In the hand latch of a drone's folding arm, a lever and a link meet in a joint that needs its pivot. The lever is 20 mm wide there, with a 10.3 mm slot in which the link's 10 mm eye turns; all the holes are 5.03 mm. Up to 1.9 kN crosses the joint each time the latch passes centre. The pivot must go in from one side, stay put under vibration and rain, and come out again for service without being driven. 480 are needed a year.

Pushed in by hand and held without force: that is a clevis pin with a head at one end and a spring clip at the other. I turn it from 420 stainless steel, which resists rain and is strong enough to stay slim.

The shank is 4.98 mm, 0.05 less than the holes. It is cut in two planes, so 1.9 kN over twice 19.5 mm² is 49 MPa.

The head, 7.5 mm across and 1.2 mm thick, rests on one side of the lever. On the other, a groove 3.2 mm in diameter begins 20.2 mm from the head, which leaves 0.2 mm of play past the lever's 20 mm. It takes a standard 0.6 mm E-clip. Just over 1 mm of shank remains beyond the groove to back the clip, and a 0.3 mm chamfer helps the pin into the holes.

The model, in build123d:

```python
"""Knee pin."""

from build123d import *

dowel_d = 5
dowel_press = dowel_d - 0.02
lever_waist = 20
clevis_head, clevis_play, clevis_tip = (7.5, 1.2), 0.2, 1.2
clip_groove = 3.2
clip_t = 0.6


def rounded(*corners, plane=Plane.XY):
    """A polygon whose corners are (u, v) or (u, v, radius)."""
    points = [c[:2] for c in corners]
    turn = sum(a[0] * b[1] - a[1] * b[0] for a, b in zip(points, points[1:] + points[:1]))
    with BuildSketch() as shape:
        Polygon(*(points if turn > 0 else points[::-1]), align=None)
        for c in corners:
            if len(c) > 2 and c[2]:
                fillet(shape.vertices().sort_by_distance((*c[:2], 0))[0], c[2])
    return plane * shape.sketch


def turned(*corners):
    """Revolves (radius, z) corners about z."""
    revolve(rounded(*corners, plane=Plane.XZ), Axis.Z)


def clevis_profile(grip):
    r, (head, high), groove = dowel_press / 2, clevis_head, grip + clevis_play
    beyond, end = groove + clip_t + 0.05, groove + clip_t + clevis_tip
    return [(0, -high), (head / 2, -high), (head / 2, 0), (r, 0), (r, groove), (clip_groove / 2, groove), (clip_groove / 2, beyond), (r, beyond),
            (r, end - 0.3), (r - 0.3, end), (0, end)]


grip = lever_waist

with BuildPart() as pin:
    turned(*clevis_profile(grip))

result = pin.part
```
